- Keeps a timing belt from running off the side of a small aluminium pulley. One sits at each end of the teeth, so 20,000 a year are needed.
- Datum: the end face of the teeth, on the pulley's axis.
- Pulley: 31 mm over the teeth, 28.5 mm at their roots, with a 25.9 mm seat beside them. The hub the disc passes over is 24 mm.
- Belt: T5, 10 mm wide, its back about 1 mm above the teeth. It may wander against the disc at up to 3,000 rpm and must not be cut or climb over.
- Outward room: 4 mm from the datum at the motor side. The pulley also has to pass a 60 mm bore.
- Indoor machine air, with some splashing.

A belt edge rubs on this part, so it needs a smooth face and a lead-in. I blank and dish it from 1 mm DC01 strip, tumble off the burrs and plate it with zinc against splashes.

The disc is flat out to 31.3 mm, just past the tooth tips, so it lies firmly on the ends of the teeth. From there it flares away at 10 degrees, through a 3 mm bend, to a 41 mm rim. A belt that wanders meets a slope instead of an edge and is led back. The rim stands 5 mm above the teeth, about 4 mm above the belt's back.

The flare moves the rim out by only 0.8 mm, so the whole disc takes 1.8 of the 4 mm at the motor side. The 26 mm bore drops over the hub and centres on the seat with 0.1 mm of play. Its plain edge leaves metal for the pulley's lip to be rolled over.

The model, in CadQuery:

```python
"""Guide disc."""

from math import radians, tan
import cadquery as cq

DISC_D, DISC_BORE, DISC_T, DISC_FLAT_D, DISC_FLARE, DISC_BEND_R = 41, 26, 1, 32, 10, 3


def lean(length, angle):
    return length * tan(radians(angle))


def section(*corners):
    """Half section to revolve about z; each corner is (radius, z) or (radius, z, fillet radius)."""
    points = [c[:2] for c in corners]
    half = cq.Sketch().polygon(points + points[:1])
    for r, z, radius in (c for c in corners if len(c) == 3):
        half = half.reset().vertices(cq.selectors.NearestToPointSelector((r, z, 0))).fillet(radius)
    return half.reset()


bore, flat, rim = DISC_BORE / 2, DISC_FLAT_D / 2, DISC_D / 2
rise = lean(rim - flat, DISC_FLARE)
disc = (
    cq.Workplane("XZ")
    .placeSketch(
        section(
            (bore, 0),
            (flat, 0, DISC_BEND_R + DISC_T),
            (rim, rise),
            (rim, rise + DISC_T),
            (flat, DISC_T, DISC_BEND_R),
            (bore, DISC_T),
        )
    )
    .revolve(360, (0, 0, 0), (0, 1, 0))
)

result = disc
```
